- Deck of a museum exhibit that stands on the floor, anchored to the wall. Visitors lean on it; one may sit on its front edge, 800 N.
- Datum: x to the right, y toward the wall, z = 0 on the upper face.
- Wall panel: face at y 200, x −115 to 1,015. Five 5 × 50 wood screws come through its 18 mm at x −90, 180, 450, 720, 990, z −12.5.
- Front apron: meets the deck at y −370 over 25 mm of height.
- Two cheeks, 18 thick: x 39 and 861, y −28 to 200, tops at z −17, feet at z −320. They are glued to the deck and screwed to the wall panel, and end above the floor.
- Control plate, 110 square, 3 thick, flush: centre (435, −234), 3 × 16 wood screws at ±46. A 60 × 65 block and a lead hang below it.
- Tray on top: M6 bolts at (235 and 665, ±64). M4 screws to reach from below at (12 and 140; 0, ±100) and (62 and 115, ±151).
- Passing through: hose fitting, 22 across, (109, 11); finger-released tube fitting, 17 long, (77, 78); 15 mm plug, (828, 0).
- 4 a year.

The deck must carry a sitter and let the tray above it be fastened from below. Maple-faced plywood, 25 mm thick and routed, does both and takes screws in its edge.

A weak section runs through the control's opening. A sitter midway between the cheeks gives 800 × 822 / 4 = 164 N m. In front of the cheeks 342 mm of depth remain, less the 92 mm opening: 164,000 / (250 × 25² / 6) is about 6 MPa, low for plywood.

The deck also juts 342 mm past the cheeks, so a sitter on its edge gives 800 × 0.342 = 274 N m there. Over one cheek some 500 mm of its length bears this: 274,000 / (500 × 25² / 6) is about 5 MPa, low too. The wall screws, 228 mm behind the cheeks' fronts, hold the back edge down against 274 / 0.228 = 1,200 N: 240 N each, or 600 N if the two nearest take it all.

As the cheeks hang on the wall panel, the sitter also pulls the deck off it, about the cheeks' feet 308 mm below the screws: 800 × 0.57 / 0.308 = 1,480 N. That is 300 N each, or 740 N on the two nearest, even if the cheeks' own screws hold none of it. Both loads together come to √(600² + 740²) = 950 N on a screw at worst; 5 mm screws 32 mm deep in a plywood edge bear over 1,000 N either way.

The cheeks stand in housings 8 mm deep. These run 10 mm past the cheeks, so the cutter's round corners stay clear of them.

The plate's recess is 110.4 mm square and 3 mm deep. Under it the 68 × 92 mm opening leaves 13.5 mm in front of and behind the block for the lead.

Ten 12 mm holes admit a key to the M4 screws. The tube fitting ends inside the wood, so its hole is 36 mm, for fingers. The hose fitting gets 40 mm and the plug 18 mm.

The part in build123d (millimetres):

```python
"""Bench top."""

from build123d import *

CLEAR = {3: 3.4, 4: 4.5, 5: 5.5, 6: 6.6, 8: 9}
WOOD_PILOT = {3: 2, 4: 2.8, 5: 3.5}
PILOT = 14
BENCH_X, BENCH_L, BENCH_FRONT, BENCH_BACK, TOP_T = 450, 1130, -380, 200, 25
APRON_T = 20
REBATE = 10
PLY = 18
CHEEK_X = 411
HOUSING = 8
CABINET_D = 228
TOP_SCREWS = (-540, -270, 0, 270, 540)
EDGE_PILOT = 40
TRAY_BOLTS = [(x, y) for x in (235, 665) for y in (-64, 64)]
INLET, TAPPING, MICROPHONE = (109, 11), (77, 78), (828, 0)
INLET_HOLE, TAPPING_HOLE, MIC_HOLE, ACCESS_HOLE = 40, 36, 18, 12  # diameters: for the hose fitting, the tube fitting, the plug of the microphone's lead, and a key to each M4 screw
WALL = 10
BOX_X = 7
BOX_W = 312
LIP_FACE = 145
WALL_Y = (BOX_W - WALL) / 2
SIDE_FEET = (55, 108)
END_FEET = (-100, 0, 100)
BOX_FEET = [(BOX_X + x, s * WALL_Y) for s in (-1, 1) for x in SIDE_FEET] + [(x, y) for x in (BOX_X + WALL / 2, LIP_FACE - WALL / 2) for y in END_FEET]
DIAL_X, DIAL_Y, PLATE, PLATE_T, PLATE_R, PLATE_SCREW = 435, -234, 110, 3, 2, 46
BODY_L = 60
BODY_W = 65
BACK = Rot(-90, 0, 0)
UNDER = (Align.CENTER, Align.CENTER, Align.MAX)


def drilled(d, depth):
    """A blind hole, down from each location."""
    Cylinder(d / 2, depth, align=UNDER, mode=Mode.SUBTRACT)


TOP_D = BENCH_BACK - BENCH_FRONT - APRON_T + REBATE
PLATE_SCREWS = [(s * PLATE_SCREW, t * PLATE_SCREW) for s in (-1, 1) for t in (-1, 1)]
VALVE_OPENING, ROUTER_R, WINDOW_R = (BODY_L + 8, BODY_W + 27), 5, 6  # with room for the control's lead
HOUSING_L = CABINET_D + 2 * ROUTER_R

with BuildPart() as top:
    with BuildSketch(), Locations((BENCH_X, BENCH_BACK - TOP_D / 2)):
        Rectangle(BENCH_L, TOP_D)
    extrude(amount=-TOP_T)
    with BuildSketch(), Locations((DIAL_X, DIAL_Y)):
        RectangleRounded(PLATE + 0.4, PLATE + 0.4, PLATE_R)
    extrude(amount=-PLATE_T, mode=Mode.SUBTRACT)
    with BuildSketch():
        with Locations((DIAL_X, DIAL_Y)):
            RectangleRounded(*VALVE_OPENING, WINDOW_R)
        for place, d in ((INLET, INLET_HOLE), (TAPPING, TAPPING_HOLE), (MICROPHONE, MIC_HOLE), *[(p, CLEAR[6]) for p in TRAY_BOLTS], *[(p, ACCESS_HOLE) for p in BOX_FEET]):
            with Locations(place):
                Circle(d / 2)
    extrude(amount=-TOP_T, mode=Mode.SUBTRACT)
    with BuildSketch(Plane.XY.offset(-TOP_T)), Locations(*[(BENCH_X + s * CHEEK_X, BENCH_BACK) for s in (-1, 1)]):
        RectangleRounded(PLY + 0.2, 2 * HOUSING_L, ROUTER_R)
    extrude(amount=HOUSING, mode=Mode.SUBTRACT)
    with Locations(*[(DIAL_X + x, DIAL_Y + y, -PLATE_T) for x, y in PLATE_SCREWS]):
        drilled(WOOD_PILOT[3], PILOT)
    with Locations(*[Pos(BENCH_X + x, BENCH_BACK, -TOP_T / 2) * BACK for x in TOP_SCREWS]):
        drilled(WOOD_PILOT[5], EDGE_PILOT)

result = top.part
```
